- Front half and whole top of a gauge's housing. Heights are from the flange's seal face; the seam lies at y = 0, through the axis.
- Steel inside, which must take the hand loads: a neck 13 mm across below 24.5 mm; a casing 22 mm across from 26 to 39 mm; on it a lug 14 mm wide, y = −3.2 to 0.8, up to 46 mm.
- Board: front face at y = 0.8, up to 96.5 mm.
- Socket: 16.2 × 15.4 mm, centred at y = 0.5, level with the top at 100 mm.
- Button: 1.6 mm across at (9.8, 4.2).
- Rear cover: its 2.2 mm thread-forming screws arrive at x = ±8.8, heights 20 and 65 mm, and reach 6.8 mm past the seam. Its rim is rebated to a radius of 13.2 mm, as far as y = 1.5; at the top, two ears outside that radius and beyond x = ±10.6 rise to 100 mm.
- Room: 32 mm square; nothing below 12 mm.
- Load: 50 N sideways at 96 mm, at up to 70 °C. The gauge is baked at up to 80 °C.
- 5,000 a year.

Hand loads must end in steel, so the floor and two ribs are shaped to the neck and casing, 0.04 mm tight a side. Three more ribs, notched 14.2 mm wide, take the lug and stop the housing from turning; the lowest lies just above the casing and keeps the shell from sliding down.

PC-ABS is tough and holds its shape at 80 °C. The shell is moulded with a 1.8 mm wall and 0.6° of draft, opening at the seam. One slide forms the top's openings: a window of 16.6 × 15.8 mm for the socket and a 2 mm hole for the button.

The four screw bosses are 4.4 mm across. They stand off the side walls on 1 mm webs, so no thick lump sinks the outside. Their 1.7 mm pilot holes are 9.2 mm deep, beyond the screws' ends.

A lip 0.7 mm thick runs 1.2 mm past the seam, to lap inside the cover.

The part in CadQuery (millimetres):

```python
"""Main shell. The origin is on the housing's axis, 14.5 mm above the flange's seal face."""

from math import radians, sqrt, tan
import cadquery as cq

NECK_D = 13
EDGE = 0.3
CASING_Z = 26
CASING_D = 22
CASING_H = 13
ROOF_Z = CASING_Z + CASING_H
LUG_W = 14
LUG_T = 4
SHELL_Z, TOP_Z, SHELL_R = 14.5, 100, 14.2
SHELL_H = TOP_Z - SHELL_Z
FRONT_Y, CHEEK_X, CORNER_X, CORNER_Y, CORNER_R = -13.2, 13.9, 13.1, -8, 1
NOTCH_R, TAB_W = 13.1, 21
BUTTON_X = 9.8
BUTTON_Y = 4.2
BUTTON_HOLE = 2
WALL, INSIDE_R, DRAFT, PLAY, LIP_H = 1.8, 0.5, 0.6, 0.1, 1.2
GRIP = 0.04
RIB_T = 1
RIB_INSET = WALL - 0.4
CRADLE_ZS, MID_RIB_Z, TOP_RIB_Z = (CASING_Z + 2, ROOF_Z - 2), 57, 80.5
KEY_RIB_Z, KEY_RIBS, KEY_RIB_PITCH = ROOF_Z + 2 * PLAY, 3, 2.8
BOSS_X = 8.8
BOSS_ZS = (20, 65)
BOSS_D = 4.4
PILOT_D = 1.7
PILOT_DEPTH = 9.2
SOCKET_W = 16.2
SOCKET_H = 15.4
SOCKET_Y = 0.5
WINDOW_W, WINDOW_H = SOCKET_W + 0.4, SOCKET_H + 0.4
BOARD_Y = 0.8


def on_circle(center, r, toward):
    """The point of a circle that lies toward another point."""
    return center + (toward - center).normalized() * r


def section(inset=0, y=0):
    """A full-height prism of the housing's section in front of the seam, with straight sides back to y."""
    corner = cq.Vector(CORNER_X, CORNER_Y)
    cheek = cq.Edge.makeThreePointArc(cq.Vector(SHELL_R, 0), cq.Vector(CHEEK_X, CORNER_Y / 2), corner)
    front = cq.Edge.makeThreePointArc(cq.Vector(-CORNER_X, CORNER_Y), cq.Vector(0, FRONT_Y), corner)
    cheek_c, cheek_r = cheek.arcCenter(), cheek.radius() - inset
    front_c, front_r = front.arcCenter(), front.radius() - inset

    # the corner's round touches the cheek and the front
    span = front_c - cheek_c
    r1, r2 = cheek_r - CORNER_R, front_r - CORNER_R
    along = (span.Length ** 2 + r1 ** 2 - r2 ** 2) / (2 * span.Length)
    across = sqrt(r1 ** 2 - along ** 2)
    way = span.normalized()
    round_c = cheek_c + way * along + cq.Vector(way.y, -way.x) * across

    side = cq.Vector(cheek_c.x + sqrt(cheek_r ** 2 - cheek_c.y ** 2), 0)
    round_start = on_circle(cheek_c, cheek_r, round_c)
    round_end = on_circle(front_c, front_r, round_c)
    cheek_mid = on_circle(cheek_c, cheek_r, (side + round_start) * 0.5)
    round_mid = on_circle(round_c, CORNER_R, (round_start + round_end) * 0.5)

    outline = (
        cq.Workplane(origin=(0, 0, -1))
        .moveTo(side.x, 0)
        .threePointArc((cheek_mid.x, cheek_mid.y), (round_start.x, round_start.y))
        .threePointArc((round_mid.x, round_mid.y), (round_end.x, round_end.y))
        .threePointArc((0, FRONT_Y + inset), (-round_end.x, round_end.y))
        .threePointArc((-round_mid.x, round_mid.y), (-round_start.x, round_start.y))
        .threePointArc((-cheek_mid.x, cheek_mid.y), (-side.x, 0))
    )
    if y:
        outline = outline.lineTo(-side.x, y).lineTo(side.x, y)
    return outline.close().extrude(SHELL_H + 1)


def block(width, y, depth):
    """A full-height block from y backward."""
    return cq.Workplane(origin=(0, y + depth / 2, -1)).rect(width, depth).extrude(SHELL_H + 1)


def rod(r):
    """A full-height cylinder on the housing's axis."""
    return cq.Workplane(origin=(0, 0, -1)).circle(r).extrude(SHELL_H + 1)


def drafted(prism, z, height, way):
    """A slice of the prism from z upward, whose level faces close in toward y = way."""
    low, high, far = z - SHELL_Z, z - SHELL_Z + height, SHELL_R + 1
    lean = way * far * tan(radians(DRAFT))
    slab = (
        cq.Workplane("YZ")
        .polyline([(-far, low - lean), (far, low + lean), (far, high - lean), (-far, high + lean)])
        .close()
        .extrude(far, both=True)
    )
    return prism.intersect(slab)


def screw_cones(y, d, length, way=1):
    """Drafted bosses or holes round the cover screws, d across at y and wider toward y = way."""
    cones = [
        cq.Solid.makeCone(
            d / 2,
            d / 2 + length * tan(radians(DRAFT)),
            length,
            cq.Vector(x, y, z - SHELL_Z),
            cq.Vector(0, way, 0),
        )
        for z in BOSS_ZS
        for x in (-BOSS_X, BOSS_X)
    ]
    return cq.Workplane(obj=cq.Compound.makeCompound(cones))


def bosses():
    """Round bosses from the seam to the front wall. They stand off the side walls, tied to them by webs."""
    inside = section(RIB_INSET)
    webs = inside.cut(block(2 * BOSS_X, -SHELL_R, 2 * SHELL_R))
    posts = screw_cones(0, BOSS_D, SHELL_R, -1).intersect(inside)
    for z in BOSS_ZS:
        posts = posts.union(drafted(webs, z - RIB_T / 2, RIB_T, 1))
    return posts


def main_shell_body():
    """The main shell's outside, with the whole outline of its notched top."""
    tab = block(TAB_W, 0, 2 * SHELL_R).intersect(rod(SHELL_R))
    notched = block(2 * SHELL_R, 0, SHELL_R).intersect(rod(NOTCH_R))
    top = section().union(tab.union(notched))
    return (
        drafted(top, SHELL_Z, SHELL_H + 1, -1)
        .faces(">Z")
        .edges()
        .filter(lambda e: e.Center().y < -1)
        .fillet(EDGE)
    )


def main_shell_room():
    plan = section(WALL, LIP_H).union(block(2 * SHELL_R, LIP_H, SHELL_R))
    return (
        drafted(plan, SHELL_Z + WALL, SHELL_H - 2 * WALL, -1)
        .edges("not |Z")
        .filter(lambda e: e.Center().y < LIP_H - PLAY)
        .fillet(INSIDE_R)
    )


rib = section(RIB_INSET, BOARD_Y - PLAY)

# a rib that grips the casing: with the floor on the neck, it passes side loads to the steel
cradle = section(RIB_INSET).cut(rod(CASING_D / 2 - GRIP))

# its notch takes the casing's lug, so the housing cannot turn
notch_w, notch_h = LUG_W / 2 + PLAY, LUG_T + PLAY
notch_front_w = notch_w - notch_h * tan(radians(DRAFT))
key_rib = rib.cut(
    cq.Workplane(origin=(0, BOARD_Y - LUG_T - PLAY, -1))
    .polyline([(-notch_front_w, 0), (notch_front_w, 0), (notch_w, notch_h), (-notch_w, notch_h)])
    .close()
    .extrude(SHELL_H + 1)
)

shell = main_shell_body().cut(main_shell_room())

# the floor ends at the seam, and grips the neck
shell = shell.cut(
    cq.Workplane(origin=(0, (SHELL_R + 1) / 2, -1)).rect(2 * SHELL_R, SHELL_R + 1).extrude(WALL + 2)
)
shell = shell.cut(cq.Workplane(origin=(0, 0, -1)).circle(NECK_D / 2 - GRIP).extrude(WALL + 2))

# top openings
shell = shell.cut(
    cq.Workplane(origin=(0, SOCKET_Y, SHELL_H)).rect(WINDOW_W, WINDOW_H).extrude(-2 * WALL)
)
shell = shell.cut(
    cq.Workplane(origin=(BUTTON_X, BUTTON_Y, SHELL_H)).circle(BUTTON_HOLE / 2).extrude(-2 * WALL)
)

for z in CRADLE_ZS:
    shell = shell.union(drafted(cradle, z, RIB_T, 1))
for n in range(KEY_RIBS):
    shell = shell.union(drafted(key_rib, KEY_RIB_Z + n * KEY_RIB_PITCH, RIB_T, 1))
for z in (MID_RIB_Z, TOP_RIB_Z):
    shell = shell.union(drafted(rib, z, RIB_T, 1))
shell = shell.union(bosses())
shell = shell.cut(screw_cones(-PILOT_DEPTH, PILOT_D, PILOT_DEPTH))

result = shell
```
